This part joins a camera's shelf to the shaft that rolls it. Datum: the roll axis, at the end face of the shaft's flange.

- Shaft: Ø54 flange, Ø20 pilot 3 mm long, six tapped M4 holes on Ø44. Three leads to the camera come forward through its 16 mm bore.
- Shelf: a heel 64 mm wide, to be held ahead of the datum, from 38 to 90 mm below the axis. Four tapped M5 holes: 22 mm either side, 45 and 83 mm below.
- A fixed beam is 7 mm behind the datum face.
- Two Ø18 rubber buffers stand on that beam, 63.8 mm either side of the axis and 10.5 mm above it, reaching 20 mm forward. They must stop the roll at ±60°.
- Load: 93 N, 0.23 m ahead. Motor peak 3.5 N m, top speed 360° a second.
- Damp. Ten a year.

The camera hangs forward of this plate, so stiffness counts more than strength. The load makes 93 × 0.23 = 21 N m. Over the 45 mm from the lowest of the shaft's screws to the middle of the heel, a plate 64 × 12.7 mm tips by about 0.07°. At half that thickness it would be eight times as much, about 0.6°.

The plate is also the roll stop. Its straight sides are 32 mm from the axis. Turned by 60°, a side meets the 9 mm radius of a buffer about 50 mm from the axis, where 3.5 N m presses with only 70 N. A run into the buffer at full speed hits harder. Camera and shelf have about 0.02 kg m² about the axis, so at 6.3 rad/s they bring ½ × 0.02 × 6.3² = 0.4 J. If the rubber gives 1 mm, the force peaks near 800 N. That is 40 N m. The buffer stops the plate itself, so the shelf's four M5 screws must hold back camera and shelf: at 29 mm from their middle, about 340 N on each. The shaft's pilot takes the side thrust, at most about 800 N. Screws, pilot and plate carry this easily. No separate stop is needed.

The top is a 32 mm radius round the shaft and the foot ends level with the heel. The M4 heads sink into counterbores from the front. The M5 screws come from behind, where the 7 mm gap takes low heads. It is milled from 6061 and anodised against the damp. The pilot hole is reamed right through, so that the camera's leads can pass.

The model, in CadQuery:

```python
"""Back plate."""

import cadquery as cq

CLEARANCE = {4: 4.5, 5: 5.5}

ROLL_FLANGE_PCD = 44
ROLL_PILOT = 20
SHELF_W, BACK_T = 64, 12.7
CAMERA = (86, 130, 104)
SLIDE = (50, 120, 8)
SLIDE_Z = -CAMERA[2] / 2 - SLIDE[2]
SHELF_T = 6
HEEL = (14, 28)
KEEL = (4, 24, 2)
SHELF_Z = SLIDE_Z - SHELF_T
HEEL_SCREWS_Y = SHELF_Z + (HEEL[1] - KEEL[1]) / 2
SEAT = (8, 4.5)  # counterbore: diameter, depth

half, foot = SHELF_W / 2, SHELF_Z - KEEL[1]
piece = (
    cq.Workplane("XY")
    .moveTo(half, 0)
    .threePointArc((0, half), (-half, 0))
    .lineTo(-half, foot)
    .lineTo(half, foot)
    .close()
    .extrude(BACK_T)
    .edges("|Z")
    .edges("<Y")
    .fillet(2)
)

result = (
    piece.copyWorkplane(cq.Workplane("XY", origin=(0, 0, BACK_T)))
    .hole(ROLL_PILOT)
    .copyWorkplane(cq.Workplane("XY", origin=(0, 0, BACK_T)))
    .polarArray(ROLL_FLANGE_PCD / 2, 0, 360, 6)
    .cboreHole(CLEARANCE[4], *SEAT)
    .copyWorkplane(cq.Workplane("XY", origin=(0, HEEL_SCREWS_Y, BACK_T)))
    .rarray(44, 38, 2, 2)
    .hole(CLEARANCE[5])
)
```
